This is the right-hand skin of an indoor robot's base.

Datum: floor level, midway between the wheels; x to the right, y to the rear.
- Surface: sides 180 to 183 mm out, nose at y −257, tail at y 262, with round corners.
- Skirt below 59 mm height, shoulder cover above 201 mm.
- Front door edge at x 58.7, rear door edge at x 119.7.
- A black sensor band covers the front above 160 mm height, back to about y −140. At the front its lower edge drops to 135 mm at x 68.
- A dock plate in front reaches from x 85 at the bottom to x 74 at 76 mm height.
- A side insert centred on y 11 is 122 mm long at 175 mm height and 184 mm at the top edge.
- An ultrasonic sensor at x 144, y 244, height 183, has two Ø15.8 cans 25 mm apart.
- Kicks of 100 N; brackets inside hold it, and no screw may show.
- 100 a year.

The panel is over half a metre long, curved and thin. At 100 a year an injection mould of that size has little to pay for it, while a forming tool is a single block. So it is vacuum-formed in ABS, 3 mm thick when finished and coloured through, so that scratches from feet show less.

Forming asks that the shape release sideways. The nose wraps round only to x 59.7, where the surface still has about 4° of draft, and the tail stops at x 120.7.

Everything else is trimming on the router. The edges stop about 1 mm short of skirt, shoulder cover, band, dock plate, insert and both doors. The trimmed edges of a formed panel this long stray by about ±0.5 mm, so with seams of 0.3 mm some would run 0.2 mm into their neighbours. The cut-outs for band and insert are open at the top, so no thin strip of plastic is left above them.

Two 16 mm holes at the rear corner take the sensor, which looks about 24° out from straight back. There are no screw holes, as the brackets are glued behind the skin.

The part in CadQuery (millimetres):

```python
"""Side shell right. Here x points to the robot's left, so the shell lies at negative x."""

import math
import cadquery as cq

SKIRT_Z = (47, 59)
WAIST_Z = 201
BAND_Z = 160
CHIN_Z = 135
DOCK_Z = 76
SHELL_WALL = 3
SEAM = 1  # the trimmed edges stray by about 0.5 either way
FLANK_ROWS = [(35, 177, 0, -246, 249), (95, 182, 0, -255, 257), (155, 183, 0, -257, 262), (215, 179, 0, -249, 260)]
NOSE, TAIL, NOSE_FULL, TAIL_FULL = 0.325, 0.16, 3.3, 3  # the round ends' shares of the length, and how full they are
DOOR_HALF, BAND_END_Y, INSERT_Y = 58.7, -140, 11
REAR_DOOR_HALF = 119.7  # the battery passes it
CHIN = [(68, CHIN_Z), (86, BAND_Z)]
DOCK = [(85, SKIRT_Z[1]), (74, DOCK_Z)]
INSERT = [(92, WAIST_Z), (61, 175)]
SONAR_D = 16
SONAR_PITCH = 25
SONAR_Z = 183
Z = cq.Vector(0, 0, 1)


def block(x, y, z):
    size = [b - a for a, b in (x, y, z)]
    return cq.Workplane("XY").box(*size, centered=False).translate((x[0], y[0], z[0]))


def mirrored(half):
    """Corners on the side of +u, closed by their mirror image."""
    return half + [(-u, v) for u, v in half[::-1]]


def rounded_end(half, reach, full, count=16):
    """Points of half a superellipse, from +half round to -half."""
    turns = [math.pi * k / count for k in range(count + 1)]
    sizes = [(abs(math.cos(t)) ** full + abs(math.sin(t)) ** full) ** (-1 / full) for t in turns]
    return [(half * r * math.cos(t), reach * r * math.sin(t)) for t, r in zip(turns, sizes)]


def plan(z, half, spread, front, rear):
    """The base's outline at one height: a round nose and a squarer tail, with straight sides between them."""
    nose, tail = NOSE * (rear - front), TAIL * (rear - front)
    ends = [
        [(-u, front + nose - v) for u, v in rounded_end(half, nose, NOSE_FULL)],
        [(u, rear - tail + v) for u, v in rounded_end(half, tail, TAIL_FULL)],
    ]
    return [cq.Vector(x * (1 + spread / 1000 * y / half), y, z) for end in ends for x, y in end]


def skin(rings, wall):
    """A smooth solid through rings of points; with a wall, the room that lies that far inside it."""
    count, last, wires = len(rings[0]), len(rings) - 1, []
    for j, ring in enumerate(rings):
        normals = []
        for i, point in enumerate(ring):
            along = (point - ring[i - 1]).normalized() + (ring[(i + 1) % count] - point).normalized()
            rises = [rings[k + 1][i] - rings[k][i] for k in (j - 1, j) if 0 <= k < last]
            rise = sum((r * r.Length**-2 for r in rises), cq.Vector())
            normals.append(along.cross(rise).normalized())
        middle = sum(ring, cq.Vector()) * (1 / count)
        way = math.copysign(wall, normals[0].dot(ring[0] - middle))
        if j in (0, last):
            level = sum(n.z for n in normals) / count
            normals = [n + Z * (level - n.z) for n in normals]
        moved = [point - n * way for point, n in zip(ring, normals)]

        nose, tail = moved[: count // 2], moved[count // 2 :]
        out, back = (tail[0] - nose[-1]).normalized(), (nose[0] - tail[-1]).normalized()
        ends = [
            cq.Edge.makeSpline(
                e,
                tangents=[a * (e[1] - e[0]).Length, b * (e[1] - e[0]).Length],
                parameters=list(range(len(e))),
                scale=False,
            )
            for e, a, b in ((nose, back, out), (tail, out, back))
        ]
        wires.append(
            cq.Wire.assembleEdges(
                [ends[0], cq.Edge.makeLine(nose[-1], tail[0]), ends[1], cq.Edge.makeLine(tail[-1], nose[0])]
            )
        )
    return cq.Workplane(obj=cq.Solid.makeLoft(wires))


def flank(wall=0):
    return skin([plan(*row) for row in FLANK_ROWS], wall)


def sonar_place(step, z):
    """A place on the flank at one of the points of its outline, with z out of it and x level."""
    ring = plan(z, 181.5, 0, -254, 261.5)
    along = (ring[step + 1] - ring[step - 1]).normalized()
    out = cq.Vector(along.y, -along.x, 0)
    return cq.Plane(origin=ring[step], xDir=Z.cross(out), normal=out)


def sonar_holes(place, d=SONAR_D):
    return cq.Workplane(place).workplane(offset=-9).rarray(SONAR_PITCH, 1, 2, 1).circle(d / 2).extrude(14)


def band_outline(gap):
    """The black band from the front, grown by the gap."""
    return mirrored([(CHIN[0][0] + gap / 2, CHIN_Z - gap), (CHIN[1][0] + gap / 2, BAND_Z - gap), (200, BAND_Z - gap), (200, WAIST_Z + 10)])


def band_end(gap):
    """The black band from the side, grown by the gap."""
    return [(BAND_END_Y + 4 + gap, WAIST_Z + 10), (BAND_END_Y - 16 + gap, BAND_Z - gap), (-200, BAND_Z - gap), (-200, 120), (-280, 120), (-280, WAIST_Z + 10)]


def dock_outline(gap):
    return mirrored([(DOCK[0][0] + gap, DOCK[0][1] - 1), (DOCK[1][0] + gap, DOCK_Z + gap)])


def insert_outline(gap):
    return mirrored([(INSERT[1][0] + gap / 2, INSERT[1][1] - gap), (INSERT[0][0] + 6 + 1.5 * gap, WAIST_Z + 5)])


def band_room(gap):
    front = (
        cq.Workplane("XZ", origin=(0, -100, 0))
        .polyline(band_outline(gap))
        .close()
        .extrude(180)
        .edges("|Y")
        .filter(lambda e: abs(e.Center().x) < 100)
        .fillet(4)
    )
    side = (
        cq.Workplane("YZ", origin=(-210, 0, 0))
        .polyline(band_end(gap))
        .close()
        .extrude(420)
        .edges("|X")
        .edges(cq.selectors.NearestToPointSelector((0, BAND_END_Y - 16 + gap, BAND_Z - gap)))
        .fillet(14)
    )
    return front.intersect(side)


def flank_wall(x, y, z):
    """The part of the flank's wall that lies in a box."""
    return flank().intersect(block(x, y, z)).cut(flank(SHELL_WALL))


def make_side_shell_left():
    dock_room = (
        cq.Workplane("XZ", origin=(0, -200, 0))
        .polyline(dock_outline(SEAM))
        .close()
        .extrude(80)
        .edges("|Y and >Z")
        .fillet(4)
    )
    insert_room = (
        cq.Workplane("YZ", origin=(160, INSERT_Y, 0))
        .polyline(insert_outline(SEAM))
        .close()
        .extrude(40)
        .edges("|X and <Z")
        .fillet(6)
    )
    return (
        flank_wall((DOOR_HALF + SEAM, 200), (-280, 280), (SKIRT_Z[1] + SEAM, WAIST_Z - SEAM))
        .cut(block((0, REAR_DOOR_HALF + SEAM), (200, 280), (40, 220)))
        .cut(band_room(SEAM))
        .cut(dock_room)
        .cut(insert_room)
        .cut(sonar_holes(sonar_place(21, SONAR_Z)))
    )


result = make_side_shell_left().mirror("YZ")
```
